- Keeps splashes out of a robot joint where a plastic cap meets a cast housing.
- Datum: the joint's axis, in the plane of the seam. The seam is tilted 10.5° to the square section, so its edge is an oval.
- The outer edge lies 46.2 mm from the axis on the high side, 46.9 mm on the low side and 45.8 mm across.
- The cap's wall, 2.2 mm thick, presses from above; the housing's face below is wider.
- Screw posts inside hold the two faces 1.0 mm apart.
- Static seal to IP54, with steam and wiping; the cap is opened for service.
- 800 a year.

Only a 2.2 mm wall presses on this seal, and the posts fix the gap at 1 mm whatever the screw torque. A soft material is therefore needed that seals at a set squeeze.

Closed-cell foam 1.5 mm thick is squeezed by a third, to 1 mm, which takes up unevenness in a moulded edge without bending the cap. The strip is 2 mm wide and starts 0.2 mm inside the outer edge, so it lies fully under the wall and does not show.

It is cut flat as a closed oval of about 92.7 × 91.2 mm, with no joint to leak. A laser follows that outline without a cutting die. The ring is glued to the housing, so that it stays in place when the cap comes off.

The model, in CadQuery:

```python
"""Shoulder gasket."""

import math
import cadquery as cq


def sin(degrees):
    return math.sin(math.radians(degrees))


def cos(degrees):
    return math.cos(math.radians(degrees))


def tan(degrees):
    return math.tan(math.radians(degrees))


R = 45
RIM_Z = 94
SLANT = 10.5
SWELL, BELLY_Z = 1.5, 56  # the barrels bulge
GASKET_T = 1.5
GASKET_W = 2
GASKET_IN = 0.2


def spaced(count, start=0):
    return [start + 360 * k / count for k in range(count)]


def barrel_r(z):
    return R + SWELL * (1 - (z / BELLY_Z - 1) ** 2)


def oval(inset):
    """The rim of a barrel, in its own plane, as four arcs."""
    def reach(angle):
        r = R
        for _ in range(4):
            r = barrel_r(RIM_Z + r * cos(angle) * tan(SLANT))
        return ((r - inset) * cos(angle) / cos(SLANT), (r - inset) * sin(angle))

    sketch = cq.Workplane("XY").moveTo(*reach(-45))
    for middle in spaced(4):
        sketch = sketch.threePointArc(reach(middle), reach(middle + 45))
    return sketch.close()


def gasket():
    opening = oval(GASKET_IN + GASKET_W).extrude(GASKET_T)
    return oval(GASKET_IN).extrude(GASKET_T).cut(opening)


result = gasket()
```
